Where a removable outer wing panel meets the centre wing of a 12 m unmanned aeroplane, one piece under the joint must stop the panel from sliding off outward; bending and torsion are carried elsewhere. Take the line where the two flat undersides meet as datum: the panel's underside rises from it at 4.8° to the other, and each side has two M4 threads 25 mm from the line and 40 mm apart. A 5 kg panel pulls outward with up to 150 N at 3 g, the piece lies in the airstream and comes off at every derigging, and four are needed a year.

The pull is small: across two holes a 60 × 2 mm strip has 101 mm² left, so 150 N makes 1.5 MPa. Handling sets the thickness, since a plate that is removed at every derigging must not get bent.

I cut it by laser from 2 mm 5052-H32 aluminium, which bends without cracking, and give it one bend of 4.8° so that both halves lie flat on the undersides. The inside radius is 4 mm. Each arm is 35 mm long, which leaves 10 mm from every hole's centre to the edges.

The four holes are 4.8 mm for M4 screws. That gives 0.4 mm all round for differences between the two wing pieces. The plate stands only its own thickness into the airstream, apart from the screw heads.

The part in FreeCAD (millimetres):

```python
"""Lock plate, drawn upside down: the origin is on the line where the undersides meet, x runs along that line, y outward to the removable panel, and z down into the airstream."""

import math
import FreeCAD as App
import Part
from FreeCAD import Vector

FOIL_BOTTOM = -6.4  # per cent of the chord, from the spar
CHORD = 500
AILERON_END_CHORD = 325
DIHEDRAL = 4.5
OUTER_LENGTH = 2403
LOCK_T, LOCK_REACH, LOCK_PITCH, LOCK_EDGE = 2, 25, 40, 10
FILM_T = 0.125
FILM_OFF = 0.05
SKIN = FILM_OFF + FILM_T

FLOOR = FOIL_BOTTOM * CHORD / 100 - SKIN  # the wing's underside
LOCK_BEND = DIHEDRAL + math.degrees(math.atan((FOIL_BOTTOM * AILERON_END_CHORD / 100 - FLOOR - SKIN) / OUTER_LENGTH))
LOCK_ARM = LOCK_REACH + LOCK_EDGE
LOCK_WIDTH = LOCK_PITCH + 2 * LOCK_EDGE

bend = math.radians(LOCK_BEND)
radius = 2 * LOCK_T  # inside the bend
reach = radius * math.tan(bend / 2)  # from the knee to the ends of the bend
centre = Vector(0, -reach, -radius)
middle = Vector(0, math.sin(bend / 2), math.cos(bend / 2))

# Directions along and square to each arm
inner_along, inner_normal = Vector(0, -1, 0), Vector(0, 0, 1)
outer_along = Vector(0, math.cos(bend), -math.sin(bend))
outer_normal = Vector(0, math.sin(bend), math.cos(bend))

# Section of the bent strip
a = inner_along * LOCK_ARM
b = inner_along * reach
c = outer_along * reach
d = outer_along * LOCK_ARM
e = d + outer_normal * LOCK_T
f = c + outer_normal * LOCK_T
g = b + inner_normal * LOCK_T
h = a + inner_normal * LOCK_T
section = Part.Wire([
    Part.LineSegment(a, b).toShape(),
    Part.Arc(b, centre + middle * radius, c).toShape(),
    Part.LineSegment(c, d).toShape(),
    Part.LineSegment(d, e).toShape(),
    Part.LineSegment(e, f).toShape(),
    Part.Arc(f, centre + middle * (radius + LOCK_T), g).toShape(),
    Part.LineSegment(g, h).toShape(),
    Part.LineSegment(h, a).toShape(),
])
plate = Part.Face(section).extrude(Vector(LOCK_WIDTH, 0, 0))
plate.translate(Vector(-LOCK_WIDTH / 2, 0, 0))

# Two holes square through each arm
holes = []
for along, normal in ((inner_along, inner_normal), (outer_along, outer_normal)):
    for side in (-1, 1):
        place = Vector(side * LOCK_PITCH / 2, 0, 0) + along * LOCK_REACH
        holes.append(Part.makeCylinder(2.4, 4 * LOCK_T, place - normal * (2 * LOCK_T), normal))

result = plate.cut(holes)
Part.show(result)
```
